Four cables plug into each moving leg of a positioning platform, and nobody should be able to pull them out of their sockets by a snag. I need a strain relief for them: one a leg, 240 a year.

The cables are one of 10 mm (power), one of 8 mm (encoder) and two of 4.5 mm (switches), all with soft jackets. They run side by side along the leg, over a flat metal face. That face is a 1.5 mm aluminium plate with two 4.5 mm holes, 67 mm apart across the leg; behind them, in the metal under the plate, are M4 threads 9 mm deep. Take the point midway between the holes, on the plate's outer face, as datum. Along the leg the part may take up 15 mm, and across it 100 mm.

The leg tilts up to 30° while the cables hang below in slack loops, so jackets flex right at the part's edge. It should come off with a hex key when a cable is changed.

One bar over all four cables is enough, since the leg's flat face serves as the other jaw. It is milled from 6061-T6, 80 x 12 x 12 mm, then tumbled so that no edge cuts a jacket, and anodised.

The bar closes metal to metal, so the grooves set the squeeze, not the fitter's hand. Their depths are 9, 7.2 and twice 4 mm, which presses each jacket by about a tenth. The switch cables' grooves are 6 mm wide and let the jacket spread.

The two thick cables lie in the middle, at -6 and 7 mm, and the thin ones at ±20 mm. That leaves walls of at least 4 mm between grooves and 3 mm of metal over the deepest. The M4 screws sit outside the cables at ±33.5 mm, with their heads in counterbores.

The part in CadQuery (millimetres):

```python
"""Cable clamp."""

import cadquery as cq

CLEAR = {3: 3.4, 4: 4.5, 5: 5.5, 6: 6.6, 8: 9}
COUNTERBORE = {4: (8, 4.5), 5: (9.5, 5.5), 6: (11, 6.5), 8: (14, 9)}
CLAMP_L = 80
CLAMP_W = 12
CLAMP_H = 12
CLAMP_SCREW_Y = 33.5
CLAMP_GROOVES = [(-20, 6, 4), (-6, 10, 9), (7, 8, 7.2), (20, 6, 4)]  # place, width and depth: for cables of 4.5 (switches), 10 (power) and 8 (encoder)

CLAMP_SCREWS = [(CLAMP_SCREW_Y, 0), (-CLAMP_SCREW_Y, 0)]

clamp = cq.Workplane("XY").box(CLAMP_L, CLAMP_W, CLAMP_H, centered=(True, True, False))

for x, width, depth in CLAMP_GROOVES:
    groove = (
        cq.Workplane("XZ")
        .center(x, 0)
        .slot2D(2 * depth, width, angle=90)
        .extrude(CLAMP_W / 2, both=True)
    )
    clamp = clamp.cut(groove)

clamp = (
    clamp.faces(">Z")
    .workplane(origin=(0, 0, CLAMP_H))
    .pushPoints(CLAMP_SCREWS)
    .cboreHole(CLEAR[4], *COUNTERBORE[4])
)

result = clamp
```
